Each end of a scrub roller turns on a short shaft. The part holds that shaft's bearings inside the end of the roller's hollow core, where hair can't easily reach them.

- Datum: the inner face of a 3 mm end plate, on the roller's axis
- Two sealed 6001 bearings (12 × 28 × 8 mm), side by side from the datum inward
- The end plate has a 24 mm opening and three countersunk M3 holes on a 37 mm circle
- The roller's core turns round the part: bore 48 mm, bottom at least 19.7 mm from the datum
- A shaft collar, 14.8 mm across, follows directly behind the bearings
- At the driven end, the belt pulls with up to 125 N, 12 mm outside the datum
- Wet with detergent
- 6,000 a year, two per robot

This is a round part with one accurate bore, so it is turned from 6061-T6 bar, then drilled and tapped in a jig. The aluminium stays bare.

The bore is 28 mm and 16 deep, exactly two bearings. At its bottom a 2 mm lip narrows to 24 mm. It holds the outer rings against the end plate and still lets the 14.8 mm collar through.

Outside, 45 mm leaves a 1.5 mm gap in the turning core, a narrow way in for hair. The length of 18 mm ends at least 1.7 mm short of the core's bottom. The three M3 threads are 9 mm deep, with 3 mm of wall toward the bearings and 2.5 mm outside.

The belt acts 16 mm from the nearer bearing's middle, and the bearings stand 8 mm apart. Without help from the roller they carry 375 N and 250 N, light work for a 6001.

The part in CadQuery (millimetres):

```python
"""Bearing housing."""

import cadquery as cq

BEARING, HOUSING_D, HOUSING_PCD, HOUSING_L = (12, 28, 8), 45, 37, 18  # 6001
LIP_D = 24
HOUSING_THREAD = 9


def make_bearing_housing():
    """Reaches into the roller's core; two 6001 bearings lie between its lip and the end plate."""
    r, seat, deep = HOUSING_D / 2, BEARING[1] / 2, 2 * BEARING[2]
    return (
        cq.Workplane("XZ")
        .polyline([
            (seat + 0.5, 0), (r - 0.5, 0), (r, -0.5), (r, -HOUSING_L),
            (LIP_D / 2, -HOUSING_L), (LIP_D / 2, -deep), (seat, -deep), (seat, -0.5),
        ])
        .close()
        .revolve(360, (0, 0, 0), (0, 1, 0))
        .copyWorkplane(cq.Workplane("XY"))
        .polarArray(HOUSING_PCD / 2, 90, 360, 3)
        .cboreHole(2.5, 3, HOUSING_THREAD)
    )


result = make_bearing_housing()
```
